- Bearing for a cabinet door's stay. One is the stay's pivot on the base, the other runs in a slotted track on the door.
- Datum: the face it stands on. Above that come a nylon washer 2.5 thick, the moving steel plate 2.66, a second nylon washer 2.5 and a wave washer. All washers are 24 across with bores of 13.
- The wave washer must be held at 0.7 high, where it presses with 95 N and brakes the door. Tightening the screw must not change this.
- Hole and slot in the moving plates: 12.3.
- Held by an M6 screw from above.
- Load: 965 N sideways from the plate, when the open door is pushed.
- Room: the track's upright wall stands 17.3 from the runner's axis. The heads of the track's screws reach to 12.8 from that axis, and begin 11.1 above the datum.
- 600 a year, two to a cabinet.

The door's braking must not depend on how hard a screw is turned. So the bush is clamped solid on its seat, and its length alone sets the wave washer's height: 2.5 + 2.66 + 2.5 + 0.7 = 8.36 under the head.

All its faces are round about one axis, so it is turned from bar. Free-cutting steel suits the many small cuts, and zinc plating protects it.

- **Body 12:** it leaves 0.3 of play in the 12.3 hole and slot. The plate pulls 3.8 above the seat, so 965 × 3.8 = 3.7 N·m. On the tube's section modulus of 154 mm³ that is 24 MPa.
- **Head 24 × 2.5:** it covers the whole wave washer, and its radius of 12 clears the track's wall by 5 and the heads of the track's screws by 0.8.
- **Bore 6.6:** clears the M6 screw.

The outer edges at both ends are chamfered 0.3.

The model, in build123d:

```python
"""Stay bush."""

import math
from functools import cache
from build123d import *

HEAVY_T = 2.66
CLEAR = {4: 4.5, 5: 5.5, 6: 6.6, 12: 14}
WAVE_GAP = 0.7
BUSH_D = 12
BUSH_HEAD_D = 24
BUSH_HEAD_H = 2.5
BUSH_CHAMFER = 0.3
FRICTION_T = 2.5
BUSH_L = 2 * FRICTION_T + HEAVY_T + WAVE_GAP


def prism(sketch, start, end, plane=Plane.XY, mode=Mode.ADD, taper=0):
    """Extrudes a sketch along the plane's normal, from start to end."""
    extrude(plane.offset(start) * sketch, abs(end - start), dir=plane.z_dir * math.copysign(1, end - start), taper=taper, mode=mode)


def bosses(d, start, end, at=((0, 0),), plane=Plane.XY, mode=Mode.ADD):
    with BuildSketch() as s:
        with Locations(*at):
            Circle(d / 2)
    prism(s.sketch, start, end, plane, mode)


def holes(*sizes, **words):
    bosses(*sizes, **words, mode=Mode.SUBTRACT)


@cache
def make_stay_bush():  # screwed down tight; its length sets the squeeze of the wave washer that brakes the door
    with BuildPart() as p:
        bosses(BUSH_D, 0, BUSH_L)
        bosses(BUSH_HEAD_D, BUSH_L, BUSH_L + BUSH_HEAD_H)
        chamfer(p.edges().group_by(Axis.Z)[0] + p.edges().group_by(Axis.Z)[-1], BUSH_CHAMFER)
        holes(CLEAR[6], 0, BUSH_L + BUSH_HEAD_H)
    return p.part


result = make_stay_bush()
```
